- Closes the rear face of a small servomotor's end cap over three sunk screw heads, and gives two resolver clamps a place to stand. 3,000 a year.
- Datum: motor axis and the cap's rear face. The cap is 40 mm across, with a lug at 180° that is 5.5 mm wide, reaches radius 25 mm and has an M2.5 thread at radius 22 mm.
- Screw recesses to cover: 4 mm across, radius 16.9 mm, at 60°, 180° and 300°.
- A resolver case of 26.5 mm stands through the middle. Its clamp groove begins 2.25 mm above the cap.
- The clamps are held by M2 screws into the cap at radius 15.8 mm, at -86° and 94°. Their noses sit 0.25 mm higher than their heels.
- An earth screw with a 7 mm washer stands on a second lug of the cap, at 0° and radius 22 mm. It must bear on the cap itself.

This is a flat cover with a few holes, so I cut it from aluminium sheet by laser and tumble off the burrs. No tool is needed.

The thickness comes from the clamps. Their noses stand 0.25 mm above their heels and the groove starts at 2.25 mm, so a 2 mm plate brings them level.

The outline follows the cap's circle and the lug at 180°, where a 2.7 mm hole takes the M2.5 screw. The middle hole is 26.8 mm, 0.15 mm clear of the resolver all round, because the cap centres the case and the plate must not. Two 2.2 mm holes pass the clamp screws, which also hold the plate down.

At 0° a round bite of 7.6 mm clears the earth screw's washer by 0.3 mm, so the earth joint clamps nothing but its terminal.

The model, in FreeCAD:

```python
"""Rear plate."""

import math
import FreeCAD as App
import Part
from FreeCAD import Vector

BODY_D = 40
PLATE_T = 2
LUG_R = 22
LUG_TIP = 25
LUG_W = 5.5
LUG_ROUND, LUG_BLEND = 1, 2.2
LUG_HOLE = 2.7
EARTH_NOTCH_D = 7.6
M2_HOLE = 2.2
RESOLVER_D = 26.5
CLAMP_R = 15.8
CLAMP_ANGLES = (-86, 94)


def polar(r, angle):
    return r * math.cos(math.radians(angle)), r * math.sin(math.radians(angle))


R_BODY = BODY_D / 2


def lug_outline():
    """The cap's circle with the one lug at 180°."""
    def flip(p):
        return Vector(p.x, -p.y, p.z)

    # blend between the circle and the lug's upper side
    y = LUG_W / 2 + LUG_BLEND
    centre = Vector(-math.sqrt((R_BODY + LUG_BLEND) ** 2 - y ** 2), y, 0)
    on_body = centre * (R_BODY / (R_BODY + LUG_BLEND))
    on_lug = Vector(centre.x, LUG_W / 2, 0)
    towards = (on_body - centre) + (on_lug - centre)
    blend_mid = centre + towards * (LUG_BLEND / towards.Length)

    # rounded corner at the lug's tip
    side_end = Vector(-LUG_TIP + LUG_ROUND, LUG_W / 2, 0)
    tip_end = Vector(-LUG_TIP, LUG_W / 2 - LUG_ROUND, 0)
    dx, dy = polar(LUG_ROUND, 135)
    round_mid = Vector(side_end.x + dx, tip_end.y + dy, 0)

    curves = [
        Part.Arc(flip(on_body), Vector(R_BODY, 0, 0), on_body),
        Part.Arc(on_body, blend_mid, on_lug),
        Part.LineSegment(on_lug, side_end),
        Part.Arc(side_end, round_mid, tip_end),
        Part.LineSegment(tip_end, flip(tip_end)),
        Part.Arc(flip(tip_end), flip(round_mid), flip(side_end)),
        Part.LineSegment(flip(side_end), flip(on_lug)),
        Part.Arc(flip(on_lug), flip(blend_mid), flip(on_body)),
    ]
    return Part.Face(Part.Wire([c.toShape() for c in curves]))


def hole(r, x=0, y=0):
    return Part.makeCylinder(r, PLATE_T + 2, Vector(x, y, -1))


plate = lug_outline().extrude(Vector(0, 0, PLATE_T))
plate = plate.cut(hole(RESOLVER_D / 2 + 0.15))
plate = plate.cut(hole(LUG_HOLE / 2, -LUG_R))
plate = plate.cut(hole(EARTH_NOTCH_D / 2, LUG_R))  # the earth screw holds nothing but its tag
for a in CLAMP_ANGLES:
    plate = plate.cut(hole(M2_HOLE / 2, *polar(CLAMP_R, a)))

result = plate
Part.show(result)
```
